- Job: carry a rear wheel of a robotic mower on its axle, so that the wheel's plastic disc can be changed.
- Datum: the face that the disc lies on; distances run inboard.
- Disc: 3 mm thick at the joint, with a 48.1 mm pocket 4 mm deep, and five countersunk M3 x 8 screws on a 40 mm circle, driven from outside.
- Axle: 17 mm with flats 15 mm apart, up to a shoulder at 4 mm. From there an M10 stud runs outward.
- Outside, a 30 mm washer and an M10 nut clamp against the datum face.
- Inside, a pulley's end face, 31 mm across, lies at 14.5 mm.
- 6 N·m peak torque, reversing; wet grass.
- 6,000 a year.

A flange with a shaped bore suits die casting. Only the five M3 threads are cut afterwards.

The flange is 48 mm across, to centre the disc in its pocket, and 5 mm thick. That is just what an M3 x 8 screw has left after 3 mm of disc, so the thread is used over its full depth. The screws share the torque at 6 / (5 × 0.02) = 60 N each.

A 24.5 mm hub runs back to the pulley, with over 3 mm of wall round the double-D bore. The axle's flats engage over 10.5 mm and press with about 54 MPa at their edges, and more near the front wall, since the bore has 1 degree of draft. A380 takes that.

In front, a 3 mm wall with a 10.5 mm hole lets the stud through. Its inner face stands 1 mm clear of the axle's shoulder, so the nut pulls the hub hard against the pulley.

The part in FreeCAD (millimetres):

```python
"""Hub flange. Carries the rear disc on the axle's flats. z runs outward along the axle; the datum face is at z = 145"""

import math
import FreeCAD as App
import Part
from FreeCAD import Vector

HUB_SCREW_R, HUB_SCREWS = 20, 5
HUB_FLANGE_D, HUB_FLANGE_T, HUB_FLANGE_FACE = 48, 5, 145
HUB_D = 24.5
HUB_END_T = 3
HUB_END_HOLE = 10.5
BEARING_BORE = 17
AXLE_FLATS = 15
PULLEY_START = 107.5
PULLEY_FLANGE_T = 1.5
PULLEY_FACE = 12
PULLEY_HUB_L = 8
PULLEY_END = PULLEY_START + 2 * PULLEY_FLANGE_T + PULLEY_FACE + PULLEY_HUB_L


def lean(height, degrees):
    return height * math.tan(math.radians(degrees))


def boss(d, z0, z1, draft=0.7):
    """A drafted round from its root at z0 up to its tip at z1, where it is d across."""
    h = z1 - z0
    return Part.makeCone(d / 2 + lean(h, draft), d / 2, h, Vector(0, 0, z0))


def rod(d, z0, z1, x=0, y=0):
    """A plain round."""
    return Part.makeCylinder(d / 2, z1 - z0, Vector(x, y, z0))


def flatted_round(z, more):
    """The axle's outline at z, a round with two flats, larger by more all round."""
    r, x = BEARING_BORE / 2 + more, AXLE_FLATS / 2 + more
    y = math.sqrt(r**2 - x**2)
    a, b, c, d = Vector(x, -y, z), Vector(x, y, z), Vector(-x, y, z), Vector(-x, -y, z)
    return Part.Wire([
        Part.LineSegment(a, b).toShape(),
        Part.Arc(b, Vector(0, r, z), c).toShape(),
        Part.LineSegment(c, d).toShape(),
        Part.Arc(d, Vector(0, -r, z), a).toShape(),
    ])


def hub_socket(face, play=0.08, draft=1):
    """Takes the end of an axle with its two flats; the M10 passes the wall at the hub's face."""
    floor = face - HUB_END_T
    socket = Part.makeLoft([
        flatted_round(PULLEY_END, play + lean(floor - PULLEY_END, draft)),
        flatted_round(floor, play),
    ], True, True)
    floor_edges = [e for e in socket.Edges if abs(e.CenterOfMass.z - floor) < 1e-4]
    socket = socket.makeFillet(0.6, floor_edges)
    return socket.fuse(boss(HUB_END_HOLE, floor, face, 2))


def hub_casting():
    r, back = HUB_FLANGE_D / 2, HUB_FLANGE_FACE - HUB_FLANGE_T
    root = HUB_D / 2 + 0.1
    barrel = Part.makeCone(HUB_D / 2 - 0.2, root, back - PULLEY_END, Vector(0, 0, PULLEY_END))
    flange = Part.makeCone(r, r - 0.15, HUB_FLANGE_T, Vector(0, 0, back))
    hub = barrel.fuse(flange).removeSplitter()
    corner = [e for e in hub.Edges
              if isinstance(e.Curve, Part.Circle) and abs(e.Curve.Radius - root) < 1e-4]
    hub = hub.makeFillet(1.5, corner)
    return hub.cut(hub_socket(HUB_FLANGE_FACE))


hub = hub_casting()
for i in range(HUB_SCREWS):
    a = 2 * math.pi * i / HUB_SCREWS
    hub = hub.cut(rod(3, HUB_FLANGE_FACE - HUB_FLANGE_T, HUB_FLANGE_FACE,
                      HUB_SCREW_R * math.cos(a), HUB_SCREW_R * math.sin(a)))  # M3

result = hub
Part.show(result)
```
